Background: on the outside of each leg of a toy dog, a round well leads to the screw on which the leg turns. After assembly the well has to be closed for good, as neatly as possible.

Requirements, measured outward from the leg's middle plane:
- The well is 6.6 mm across. Its floor, a narrow ledge round a 6 mm hole, lies at 8.3.
- The screw's head below ends at 7.9 and must stay free.
- The leg's skin is domed: about 10.4 at the well's axis, 9.4 at its upper edge and 10.9 at its lower edge.
- The leg is blue ABS, and the cover should match it.
- Children pick at it with fingernails; its face must give them nothing to grip. The well has a notch at its lower edge, 1 mm wide, which reaches 1 mm beyond the well and has its floor at 9.3.
- Four go into each toy, so 800,000 a year.

A snap fit has no room in a well about 2 mm deep, so I glue the plug in. That settles the material: the same blue ABS as the leg, which bonds well and matches in colour. It is injection moulded.

The plug is 6.5 mm across, which leaves 0.05 all round for adhesive, and a 0.1 mm chamfer on its inner edge leads it into the well. That leaves a back of 6.3, which rests on the ledge. A chamfer of 0.3 would leave the back only 5.9 across, so it would miss the ledge round the 6 mm hole and the plug would sink until the chamfer met the hole's edge. The plug's outer face copies the dome of the leg and lies 0.1 below it, because a fingernail catches on an edge that stands even 0.15 proud.

Because the dome slopes, the plug fits only one way round; turned by half, it would stand 1.4 proud at the well's upper edge. On a plain round plug nothing would set that way, and the notch would stay open beside it. So a key fills the notch: 0.9 wide, reaching 4.25 from the plug's axis, with its back at 9.4 and its face in line with the rest. The key can't block a half turn, because the leg's skin above the well is about as low as the key's back, but it then lies on top of the skin, where whoever fits the plug sees it.

A gate mark on the visible face would spoil it, so the plug is fed from behind. A recess there, 4.2 mm across and 0.6 deep, takes the gate's stub and keeps it off the screw's head.

The model, in CadQuery:

```python
"""Pivot plug. The leg's middle plane is y = 0 and outward is -y; the well's axis is x = z = 0, with z up the leg."""

import math
import cadquery as cq

SEAM = 0.1  # the plug's play in its well, on the diameter
LEAD = 0.1  # the chamfer on the plug's inner edge, small enough to leave a back that rests on the ledge
SCREW_HEAD = 4.2  # here the width of the recess; the head of the screw below is 5.5 across
LEG_HALF = ((6.8, 8.7), (11.3, 1.5), (14.5, -9), (15.2, -19), (13.7, -28), (8, -35))
LEG_SIDE = ((0, 11.7), *LEG_HALF, (0, -37.4), *((-x, z) for x, z in LEG_HALF[::-1]))
LEG_OUTER = (LEG_SIDE, ((-28, 7.8), (-10, 11.2), (0, 10.4)), 2.15)  # side outline, half widths, fullness
PLUG_D = 6.6
PLUG_SEAT, PLUG_RECESS = 8.3, 0.6
PLUG_SUNK = 0.1  # the plug's face lies this far below the leg's dome
KEY_W, KEY_REACH, KEY_BACK = 0.9, 4.25, 9.4  # the key that fills the well's notch; its reach is from the plug's axis


def polar(radius, angle):
    return radius * math.cos(math.radians(angle)), radius * math.sin(math.radians(angle))


def guide(points):
    """A closed spline through the points, as a fine polygon."""
    knots = [cq.Vector(x, y, 0) for x, y in points]
    ahead, behind = knots[1] - knots[0], knots[0] - knots[-1]
    way = (ahead * (1 / ahead.Length**2) + behind * (1 / behind.Length**2)).normalized()
    curve = cq.Edge.makeSpline([*knots, knots[0]], tangents=[way, way], scale=False)
    return [(p.x, p.y) for p in curve.positions([k / 900 for k in range(900)])]


def plan(widths, first, last):
    """The outline across a body: an ellipse from first to last, swollen to pass through the half widths."""
    middle, reach = (first + last) / 2, (last - first) / 2

    def swell(u):
        return sum(w / math.sqrt(1 - ((a - middle) / reach) ** 2) * math.prod((u - b) / (a - b) for b, _ in widths if b != a) for a, w in widths)

    return [(u := middle + reach * math.cos(t), swell(u) * math.sin(t)) for t in (k * math.pi / 450 for k in range(900))]


def inset(line, depth):
    """A closed polygon, moved inward."""
    ring = list(zip(line[-1:] + line, line, line[1:] + line[:1]))
    depth *= math.copysign(1, sum(p[0] * q[1] - q[0] * p[1] for _, p, q in ring))
    return [(p[0] - depth * (q[1] - o[1]) / math.dist(o, q), p[1] + depth * (q[0] - o[0]) / math.dist(o, q)) for o, p, q in ring]


def span(line, share):
    """The station at that share of a closed polygon's length, and its two sides there."""
    u = min(line)[0] + share * (max(line)[0] - min(line)[0])
    hits = [p[1] + (q[1] - p[1]) * (u - p[0]) / (q[0] - p[0]) for p, q in zip(line, line[1:] + line[:1]) if (p[0] < u) != (q[0] < u)]
    return u, min(hits), max(hits)


def lofted(outline, widths, fullness, depth=0):
    """The solid of a form, that deep under its skin: 25 sections, hung on the side outline and the plan."""
    side = inset(guide([(z, x) for x, z in outline]), depth)
    top = inset(plan(widths, min(side)[0], max(side)[0]), depth)
    sections = []
    for k in range(25):
        share = (1 - math.cos(math.radians(3 + 7.25 * k))) / 2
        (z, low, high), half, points = span(side, share), span(top, share)[2], []
        for j in range(24):
            s, c = polar(1, 15 * j)
            r = (abs(c) ** fullness + abs(s) ** fullness) ** (-1 / fullness)
            points.append(cq.Vector((low + high) / 2 + (high - low) / 2 * r * c, half * r * s, z))
        edge = cq.Edge.makeSpline(points, periodic=True, parameters=[float(i) for i in range(25)])
        sections.append(cq.Wire.assembleEdges([edge]))
    return cq.Solid.makeLoft(sections)


def sideways(x, z, y=0):
    """A work plane that looks outward, y out from the leg's middle plane."""
    return cq.Workplane("XZ", origin=(x, -y, z))


plug = sideways(0, 0, PLUG_SEAT).circle((PLUG_D - SEAM) / 2).extrude(5).faces(">Y").edges().chamfer(LEAD)
# the key points down the leg
key = sideways(0, 0, KEY_BACK).center(0, -KEY_REACH / 2).rect(KEY_W, KEY_REACH).extrude(5)
recess = sideways(0, 0, PLUG_SEAT).circle(SCREW_HEAD / 2).extrude(PLUG_RECESS)

result = plug.union(key).intersect(cq.Workplane(obj=lofted(*LEG_OUTER, PLUG_SUNK))).cut(recess)
```
